In a welding robot's forearm, a belt brings the drive of the tool axis to a 10 mm shaft at the wrist. You have the pulley on that shaft. It must turn 18/42 as fast as the motor, whose pulley has 18 teeth.

Measured outward from the spacer ring that it stands against (13 across): the shaft ends at 8.5 and has an M4 thread in its end. A 3 mm key runs from 0.5 to 8.5 with its top 6.2 from the axis. The HTD 5M belt, 9 wide, has its middle at 5. The motor's pulley has a flange on the inner side only. A cover lies at 13.8, screw heads included, and between the ring and the cover nothing else stands within 40 mm of the axis. The housing of the shaft's bearing, 43 across, ends 1 mm behind the ring's outer face.

Peak torque 2.2 N m, reversing. The belt is changed in the field with the cover off. 500 a year.

The ratio asks for 42 teeth, so the outside diameter is 65.7 mm, well inside the free radius of 40. The pulley is 7075 aluminium, turned and reamed, with milled grooves and a broached keyway. At 2.2 N m the key presses with 440 N on about 8 by 1.2 mm, or 46 MPa, which this alloy takes easily.

The teeth are 10 mm wide and start at the spacer, so the belt runs in their middle at 5. A flange 70.7 across stands on the outer side; with the motor pulley's inner flange it keeps the belt in line from both sides.

The little depth under the cover shapes the rest. The bore ends at 9 mm, in a recess 16 across, so the end washer and most of the screw's head sink into the pulley. As the bore is half a millimetre longer than the shaft, the screw clamps the pulley against the spacer. The pulley itself ends at 11.8.

The part in build123d (millimetres):

```python
"""Pulley 6. z runs outward from the forearm's middle; the face of the spacer ring is at z = 76."""

import math
from typing import NamedTuple
from build123d import *

X = Vector(1, 0, 0)


def level(z):
    return Plane.XY.offset(z)


def across(x):
    """Drawn in y and z; extrudes toward +x."""
    return Plane.YZ.offset(x)


def outline(plane, corners, inset=0):
    """A polygon; a corner's third number is its radius."""
    with BuildSketch(plane) as sketch:
        with BuildLine():
            Polyline(*[c[:2] for c in corners], close=True)
        make_face()
        for corner in corners:
            if len(corner) > 2:
                fillet(sketch.vertices().sort_by_distance(corner[:2])[0], corner[2])
        if inset:
            offset(amount=-inset)
    return sketch.sketch


def panel(plane, u0, u1, v0, v1, radius=0):
    """A rectangle between its limits, with rounded corners."""
    with BuildSketch(plane) as sketch:
        with Locations(((u0 + u1) / 2, (v0 + v1) / 2)):
            if radius:
                RectangleRounded(u1 - u0, v1 - v0, radius)
            else:
                Rectangle(u1 - u0, v1 - v0)
    return sketch.sketch


def slots(plane, length, width, centres, angle=0):
    with BuildSketch(plane) as sketch:
        with Locations(*centres):
            SlotOverall(length, width, rotation=angle)
    return sketch.sketch


def polar(radius, degrees):
    return radius * math.cos(math.radians(degrees)), radius * math.sin(math.radians(degrees))


class Turned(NamedTuple):
    """A round piece along z: from start upward, (diameter, z at which it ends) outside and inside. Its edges are chamfered."""

    start: float
    outer: list
    inner: list = ()
    edge: float = 0.5

    @property
    def end(self):
        return self.outer[-1][1]

    def corners(self):
        def steps(rows):
            return [(d / 2, z) for (d, top), low in zip(rows, [self.start, *[r[1] for r in rows]]) for z in (low, top)]

        loop = [Vector(p) for p in steps(self.outer) + steps(self.inner or [(0, self.end)])[::-1]]
        out = []
        for a, b, c in zip([loop[-1], *loop], loop, [*loop[1:], loop[0]]):
            size = min(self.edge, 0.3 * (b - a).length, 0.3 * (c - b).length)
            if b.X > 0 and size > 0.15 and (b - a).cross(c - b).Z > 0:
                out += [b + (a - b).normalized() * size, b + (c - b).normalized() * size]
            else:
                out.append(b)
        return [(round(p.X, 3), round(p.Y, 3)) for p in out]

    def section(self):
        return outline(Plane.XZ, self.corners())


class Sprocket(NamedTuple):
    """The grooves of an HTD 5M belt pulley, between two heights."""

    teeth: int
    low: float
    high: float

    @property
    def d(self):
        return round(self.teeth * BELT_PITCH / math.pi - 1.14, 1)

    def flank(self, off=0):
        """Half of the groove on +x, moved off into it: the ends of its straight flank and of the tooth's rounding, then the centres of floor and rounding."""
        floor, along, normal = X * (self.d / 2 - GROOVE_DEPTH + GROOVE_R), Vector(polar(1, GROOVE_FLARE)), Vector(polar(1, 90 + GROOVE_FLARE))
        foot = floor + normal * (GROOVE_R + TOOTH_R)
        rounding = foot + along * (math.sqrt(foot.dot(along) ** 2 - foot.length**2 + (self.d / 2 - TOOTH_R + 0.02) ** 2) - foot.dot(along))
        return floor + normal * (GROOVE_R - off), rounding - normal * (TOOTH_R + off), rounding + rounding.normalized() * (TOOTH_R + off), floor, rounding

    def tools(self):
        low, high, tip, floor, rounding = self.flank()
        with BuildPart() as tool:
            with BuildSketch(level(self.low)):
                with BuildLine():
                    ThreePointArc(floor - X * GROOVE_R, floor + Vector(polar(GROOVE_R, 135)), low)
                    Line(low, high)
                    RadiusArc(high, tip, -TOOTH_R)
                    Polyline(tip, tip + X, (tip.X + 1, 0))
                    mirror(about=Plane.XZ)
                make_face()
            extrude(amount=self.high - self.low)
        return [tool.part.rotate(Axis.Z, 360 * k / self.teeth) for k in range(self.teeth)]


class Keyway(NamedTuple):
    """For a DIN 6885 key on the +x side: through a hub, or as a seat in a shaft."""

    width: float
    reach: float  # its floor, from the axis
    low: float
    high: float
    in_shaft: bool = False

    def tools(self):
        with BuildPart() as tool:
            if self.in_shaft:
                extrude(slots(across(self.reach), self.high - self.low, self.width, [(0, (self.low + self.high) / 2)], 90), self.width)
            else:
                extrude(panel(level(self.low), 0, self.reach, -self.width / 2, self.width / 2), self.high - self.low)
        return [tool.part]


def machined(blank, features):
    """The blank with its seats, flats and holes cut."""
    if not features:
        return blank
    with BuildPart() as part:
        add(blank)
        add([tool for feature in features for tool in feature.tools()], mode=Mode.SUBTRACT)
    return part.part


def turned(shape, features=(), gear=None):
    with BuildPart() as part:
        revolve(shape.section(), Axis.Z)
        if gear:
            extrude(gear.gaps(), gear.high - gear.low, mode=Mode.SUBTRACT)
    return machined(part.part, features)


BELT_PITCH = 5
GROOVE_R = 1.6
GROOVE_DEPTH = 2.2
GROOVE_FLARE = 6
TOOTH_R = 0.5
BELT_Y = 81
SHAFT_END = 84.5


def driven_pulley(teeth):
    grooves = Sprocket(teeth, BELT_Y - 5, BELT_Y + 5)
    shape = Turned(grooves.low, [(grooves.d, grooves.high), (grooves.d + 5, grooves.high + 1.8)], [(10, SHAFT_END + 0.5), (16, grooves.high + 1.8)], 0.3)
    return shape, [grooves, Keyway(3, 6.4, grooves.low, SHAFT_END + 0.5)]


PULLEY_6 = driven_pulley(42)

result = turned(*PULLEY_6)
```
